This is a timing pulley for the wrist belts of a robot arm: 24 teeth, HTD 5M, for a 9 mm belt. One sits on a servo motor and one on a reducer's input, so it must suit both.

Heights are from the shaft's shoulder.
- The shaft is 14 mm across and ends at 20 mm. It has a 5 × 5 × 16 mm key, sunk 3 mm, and an M5 thread in its end.
- The belt runs from 11 to 20 mm.
- On the reducer, a fixed ring of 28 mm bore and 66 mm outside diameter surrounds the shaft up to 7 mm.
- A steel disc, 52 mm across and 3 thick, goes on last under the M5 screw. It guards the belt's outer edge, and should clamp the pulley.

Peak torque is 3.8 N m, reversing, and speed reaches 7,500 rpm. Low inertia helps. We use 1,600 a year.

Low inertia at 7,500 rpm points to aluminium, if the key can bear on it. At 3.8 N m the key presses with 3.8/0.007 = 543 N on about 11 × 2 mm, or 25 MPa, which 6061-T6 takes easily. The pulley is turned, its grooves are milled, and the keyway is broached.

The reducer's fixed ring shapes the lower end. A hub 25 mm across and 8 long reaches into its 28 mm bore, and the wider part starts 1 mm above the ring.

There a lip 2 mm thick guides the belt's inner edge, standing 3 mm above the teeth. The toothed part runs from 10 to 21 mm, so it has 1 mm to spare on each side of the belt. Its outside is 24 × 5/π − 1.14 = 37.1 mm. The outer end has no lip, so the belt slides on before the disc closes it.

The grooves have the HTD 5M profile and are 2.16 mm deep. Their flanks curve from a floor of 1.56 mm radius into tips rounded to 0.43 mm. Plain slots would have sharp edges there, which would wear the roots of the belt's teeth.

At 21 mm long, the pulley ends 1 mm beyond the shaft. The disc therefore clamps it against the shoulder.

The model, in CadQuery:

```python
"""Small pulley."""

import math
import cadquery as cq

LEAD_IN = 0.8
KEY_ROOM = 0.3
SHAFT_D = 14
KEY = (5, 5, 16, 3)  # DIN 6885: width, height, length, depth in the shaft
BELT_PITCH = 5
PITCH_LINE = 0.57
SMALL_PULLEY = 24
GROOVE_DEPTH, GROOVE_R, FLANK_LEAN, TIP_R = 2.16, 1.56, 7, 0.43  # HTD 5M: a short straight, at this lean, joins the floor's arc to the tip's
PULLEY_HUB_D = 25
PULLEY_HUB = 8
PULLEY_RIM = 2
PULLEY_LENGTH = 21
PULLEY_LIP = 3


def keyway(start, end):
    """The hub's keyway of DIN 6885, toward -x."""
    width, height, _, sunk = KEY
    reach = SHAFT_D / 2 + height - sunk + KEY_ROOM
    return cq.Workplane("XY", origin=(-reach, 0, start)).box(reach, width, end - start, centered=(False, True, False))


def pulley_radius(teeth):
    return teeth * BELT_PITCH / (2 * math.pi) - PITCH_LINE


def rotated(point, degrees):
    """A point (x, y) turned about the origin."""
    (x, y), a = point, math.radians(degrees)
    return (x * math.cos(a) - y * math.sin(a), x * math.sin(a) + y * math.cos(a))


def toothed_section(teeth, at):
    """A section through the teeth, with the HTD 5M grooves between them."""
    r, lean = pulley_radius(teeth), math.radians(FLANK_LEAN)
    centre = r - GROOVE_DEPTH + GROOVE_R  # of the floor's arc
    along, aside = cq.Vector(math.cos(lean), math.sin(lean)), cq.Vector(-math.sin(lean), math.cos(lean))
    straight = math.sqrt((r - TIP_R) ** 2 - (GROOVE_R + TIP_R - centre * math.sin(lean)) ** 2) - centre * math.cos(lean)
    foot = cq.Vector(centre, 0) + aside * GROOVE_R
    head = foot + along * straight
    tip = head + aside * TIP_R
    out = tip.normalized()
    near = [(p.x, p.y) for p in (foot, head, tip + (out - aside).normalized() * TIP_R, out * r)]
    far = [rotated((x, -y), 360 / teeth) for x, y in near]  # the tooth's other side

    section = cq.Workplane("XY", origin=(0, 0, at)).moveTo(foot.x, -foot.y)
    for k in range(teeth):
        turn = 360 * k / teeth
        n, f = [rotated(p, turn) for p in near], [rotated(p, turn) for p in far]
        section = (
            section.threePointArc(rotated((r - GROOVE_DEPTH, 0), turn), n[0])
            .lineTo(*n[1])
            .threePointArc(n[2], n[3])
            .threePointArc(rotated((r, 0), turn + 180 / teeth), f[3])
            .threePointArc(f[2], f[1])
            .lineTo(*f[0])
        )
    return section.close()


teeth = SMALL_PULLEY

r, rim = pulley_radius(teeth), PULLEY_HUB + PULLEY_RIM
wheel = (
    cq.Workplane("XY")
    .circle(PULLEY_HUB_D / 2)
    .extrude(PULLEY_HUB)
    .union(cq.Workplane("XY", origin=(0, 0, PULLEY_HUB)).circle(r + PULLEY_LIP).extrude(PULLEY_RIM))
    .union(toothed_section(teeth, rim).extrude(PULLEY_LENGTH - rim))
    .cut(cq.Workplane("XY").circle(SHAFT_D / 2).extrude(PULLEY_LENGTH))
)
wheel = wheel.faces("<Z").edges(cq.selectors.RadiusNthSelector(0)).chamfer(LEAD_IN)
wheel = wheel.cut(keyway(0, PULLEY_LENGTH))

result = wheel
```
